- What it does: gives a strap something to hold when a wheeled conveyor is lashed down.
- Where it sits: on the flat top of a steel cross tube 40 mm wide, at the corner where that tube meets a foot tube. The foot tube's side rises 15 mm above the cross tube's top.
- Above the foot tube stands an aluminium column, its face flush with the foot's side. An open slot 8.2 mm wide runs down that face, in line with the cross tube's middle. The lug must stay out of the slot, because the column is located by its own screws.
- Strap end: a shackle with a 10 mm pin.
- Pull: 1,350 N, the loaded machine's weight, in any upward or sideways direction.
- The base is steel, welded and coated as one. Quantity: 100 a year.

A flat plate welded on edge is enough, so I laser-cut it from 8 mm S235, which welds to the tube and is coated with it.

It is 28 × 28 mm with a 12 mm eye in the middle, which takes the 10 mm pin and leaves 8 mm of steel all round. A straight pull loads (28 − 12) × 8 = 128 mm², or 11 MPa. The hard case is a pull across the plate. The shackle can't swing that way, so its bow may stand upright and take the strap about 35 mm above the pin, which is 49 mm above the foot: 1,350 N × 49 mm over 28 × 8² / 6 = 299 mm³ gives 221 MPa at the foot, barely under the yield of 235. That leaves nothing for a jerk or a longer shackle, so the plate as drawn is too thin. It must become 10 mm thick before it is made: 28 × 10² / 6 = 467 mm³ brings the stress down to 142 MPa.

The edge toward the column is straight and ends flush with the foot tube's side, so nothing enters the slot. At 8 mm the plate stands in front of the 8.2 mm slot and misses the column's face, but at 10 mm it would touch that face on both sides of the slot and could push the column out of place. So the 10 mm plate's edge must also be cut back by 2 mm, from 14 mm above the cross tube upward. The foot keeps its full 28 mm, and a straight pull still has (26 − 12) × 10 = 140 mm² beside the eye. The free top corner is rounded to 6 mm, because hands and straps pass there.

CAD program (CadQuery, mm):

```python
"""Post lug. A lashing eye on the cross tube, against the left foot tube. It ends before the post's slot, so that the post's screws alone place the post."""

import cadquery as cq

LUG_T, LUG_W, LUG_H, LUG_R, LUG_EYE = 8, 28, 28, 6, 12

lug = (
    cq.Workplane("XZ")
    .moveTo(-LUG_W / 2, LUG_H / 2)
    .rect(LUG_W, LUG_H)
    .extrude(LUG_T / 2, both=True)
    .edges("|Y and <X and >Z")
    .fillet(LUG_R)
    .faces("<Y")
    .workplane(origin=(-LUG_W / 2, 0, LUG_H - LUG_W / 2))
    .hole(LUG_EYE)
)

result = lug
```
